This part closes an opening 810 mm wide and 580 mm high at the rear of a machine cabinet, and keeps hands away from a belt drive behind it. Four welded tabs with M5 threads stand in the opening's corners, each thread 15 mm from both edges, and the tabs' faces lie 2 mm behind the frame's outer face. The welded opening can be a millimetre or so out of true. The outside should be flush with the frame, and one person must be able to take the panel off with a tool. It carries no load and stands in a heated workshop; the shop builds 40 machines a year.

Flush with the frame, on tabs set back 2 mm, means sheet 2 mm thick. I choose DC01 steel, laser-cut flat and powder coated. Folded edges would stiffen it, but they would foul the tabs, and a panel held at four corners with no load does not need them.

The sheet is 805 x 575 mm, which leaves a gap of 2.5 mm all round. That takes up the frame's welding error and keeps fingers out.

The corner holes are 6.5 mm for M5 screws, so the panel can shift 0.75 mm each way to meet the tabs. That is less than the gap, so it can be centred by eye and never rubs on the frame's paint. A button head still covers the hole.

It weighs 80.5 x 57.5 x 0.2 x 7.85 = 7270 g, an easy lift for one person.

CAD program (CadQuery, mm):

```python
"""Rear panel."""

import cadquery as cq

WIDTH = 1800
SIDE_X = WIDTH / 2
TUBE = 60
SILL_Z = 175
LINTEL_Z = 755
POST_X = SIDE_X - TUBE / 2
TAB = 30
PANEL_T, PANEL_GAP = 2, 2.5
OPENING_H = LINTEL_Z - SILL_Z
REAR_W = POST_X - TUBE


def panel(opening):
    """A flush panel that faces -y, with a screw in each corner."""
    return (
        cq.Workplane("XZ")
        .rect(opening - 2 * PANEL_GAP, OPENING_H - 2 * PANEL_GAP)
        .extrude(-PANEL_T)
        .edges("|Y")
        .fillet(2)
        .faces("<Y")
        .workplane(origin=(0, 0, 0))
        .rect(opening - TAB, OPENING_H - TAB, forConstruction=True)
        .vertices()
        .hole(6.5)
    )


result = panel(REAR_W)
```
